- Supports the rear of a cold liquid tank above a chiller's pump shelf. The full tank weighs about 6 kg, and 37 N of that rests here.
- Datum: shelf's top, under the centre of a hose tee; x right seen from the rear, y forward, z up, in mm.
- Tank: rests on its foam insulation, underside z 164.8. The deck above squeezes a foam gasket, 10 mm wide, 6 mm thick and 870 mm long, to 4 mm on the tank's rim; the stand's share of its push comes on top of the 37 N.
- Shelf: M4 studs at x -31 and 45, y 36.5.
- A 19 mm hose runs forward from the tee to the pump at x 0, z 48, through the stand's place. It is fitted from the rear with its clamps on; they sweep 34 mm.
- Room: the tee's upright hose reaches y 14.5; the pump's face is at y 58, its top at z 86. Above the pump, tubes leave the tank from y 103 on. Another hose passes about 70 mm to the right.
- An earth wire passes at x -26, z 137; ties hold wires at (-26, 107) and (44, 81).
- Wet surroundings. 1,000 a year.

The stand has to fit between tee and pump, yet offer the soft foam a broad seat. One strip of 1.2 mm galvanised steel, 100 mm wide, does both: laser cut, then folded forward at foot and head.

- **Seat.** The head is 50 mm deep and reaches over the pump. Under the weight alone it presses on the foam with 37/(100 × 50) = 0.007 MPa. The strip's bare edge would press with 0.31 MPa and cut in. With the load in the middle of the head, the upright sees most beside the hose window, where 64 mm of its width remain: 37 × 24.4/(64 × 1.2²/6) = 59 MPa from the weight alone. The deck's gasket pushes harder: soft closed-cell foam squeezed by a third takes about 0.03 MPa, so 870 × 10 × 0.03 = 260 N. Shared like the tank's 59 N, about 160 N of that comes here, and 197 N in all make 313 MPa. Soft galvanised sheet can yield from about 140 MPa, so the strip as drawn would bend. It must be 2 mm thick, with grommet and tie mounts to suit: 197 × 24/(64 × 2²/6) = 111 MPa. The push of the deck's gasket is still to be tested.
- **Foot.** It is 18 mm deep, enough for the two studs, and stops short of the pump.
- **Hose window.** A hose of 19 mm would pass a smaller hole, but its clamps sweep 34 mm. At 36 mm the hose goes through with them on.
- **Wires.** A 20 mm hole takes a grommet for the earth wire, and two 4 mm holes take tie mounts.

The model, in build123d:

```python
"""Tank stand, in the chiller's coordinates: the brief's datum lies at (-22, -97, 241.2)."""

from build123d import *

UP = (Align.CENTER, Align.CENTER, Align.MIN)
X, Y, Z = Vector(1, 0, 0), Vector(0, 1, 0), Vector(0, 0, 1)
BOTH = (-1, 1)
HEIGHT = 559
SHEET = 1.2
STAINLESS = 1
RELIEF = 1.5
CLEAR = {3: 4, 4: 5}
SHELF_Z = 240
POST_FOOT = 18
FOOT_HOLE = 11.5
SHELF_TOP = SHELF_Z + SHEET
TOP_Z = HEIGHT - STAINLESS
TANK_H = 127
FOAM = 20
GASKET_GAP = 4
STAND_AT, STAND_W, STAND_SEAT, STAND_STUD_X, STAND_WINDOW = Vector(-15, -72, SHELF_TOP), 100, 50, 38, 36
TANK_TOP = TOP_Z - GASKET_GAP
TANK_Z = TANK_TOP - TANK_H - STAINLESS
SEAT_Z = TANK_Z - FOAM
PUMP_AT = Vector(-22, -23, SHELF_TOP)
PUMP_AXIS_H = 48
FEED_AT = (PUMP_AT.X, -97)
TEE_AT = Vector(*FEED_AT, SHELF_TOP + PUMP_AXIS_H)
BOX_Y = 122
LOOM_HOLE_D = 20
ENTRY_Y = 136
HIGH_LOOM_Z = 378
LOOM_X = -52
LOOM_HOLES = [Plane((-40, ENTRY_Y, SHELF_Z), X, Z), *[Plane((-i * LOOM_X, BOX_Y, HIGH_LOOM_Z), X, Y) for i in BOTH],
              Plane((-48, STAND_AT.Y, HIGH_LOOM_Z), X, Y)]  # the last one is the stand's
TIE_HOLE_D = 4
STAND_STUDS = [STAND_AT + (i * STAND_STUD_X, FOOT_HOLE, 0) for i in BOTH]
STAND_TIES = {"stand left": Plane((-48, STAND_AT.Y + SHEET, 348), Z, Y), "stand right": Plane((22, STAND_AT.Y + SHEET, 322), X, Y)}


def facing(point, way):
    return Plane(point, z_dir=way).location


def flange(at, out, up, length, height, t=SHEET, r=None, relief=RELIEF):
    """Right-angle flange with bend reliefs; `at` is the middle of its outside corner."""
    r = r or t
    plane, reach = Plane(at, x_dir=out, z_dir=out.cross(up)), r + 1.5 * t
    with BuildSketch(plane) as gap:
        Rectangle(reach, t, align=(Align.MAX, Align.MIN))
    extrude(gap.sketch, length / 2 + relief, both=True, mode=Mode.SUBTRACT)
    with BuildSketch(plane) as section:
        Polygon((-reach, 0), (0, 0), (0, height), (-t, height), (-t, t), (-reach, t), align=None)
        fillet(section.vertices().sort_by_distance((0, 0))[0], r + t)
        fillet(section.vertices().sort_by_distance((-t, t))[0], r)
    extrude(section.sketch, length / 2, both=True)


def upright(foot, way, width, top, t, flanges):
    """A standing strip, folded one way at its foot and at its head."""
    with Locations(Plane(foot, way, Z)):
        Box(t, width, top - foot.Z, align=(Align.MIN, Align.CENTER, Align.MIN))
    for z, out, length in zip((foot.Z, top), (-Z, Z), flanges):
        flange((foot.X, foot.Y, z), out, way, width, length, t)


def pierce(points, way, d, t=SHEET):
    """Holes that enter a sheet at the points."""
    with Locations([facing(p, way) for p in points]):
        Cylinder(d / 2, t + 1, align=UP, mode=Mode.SUBTRACT)


def pierce_under(seats, d, t=SHEET):
    """Holes for parts that stand on a sheet at these planes."""
    for seat in seats:
        pierce([seat.origin], -seat.z_dir, d, t)


with BuildPart() as stand:
    upright(STAND_AT, Y, STAND_W, SEAT_Z, SHEET, (POST_FOOT, STAND_SEAT))
    pierce(STAND_STUDS, Z, CLEAR[4])
    pierce([(TEE_AT.X, STAND_AT.Y, TEE_AT.Z)], Y, STAND_WINDOW)
    pierce([LOOM_HOLES[3].origin], Y, LOOM_HOLE_D)
    pierce_under(STAND_TIES.values(), TIE_HOLE_D)

result = stand.part
```
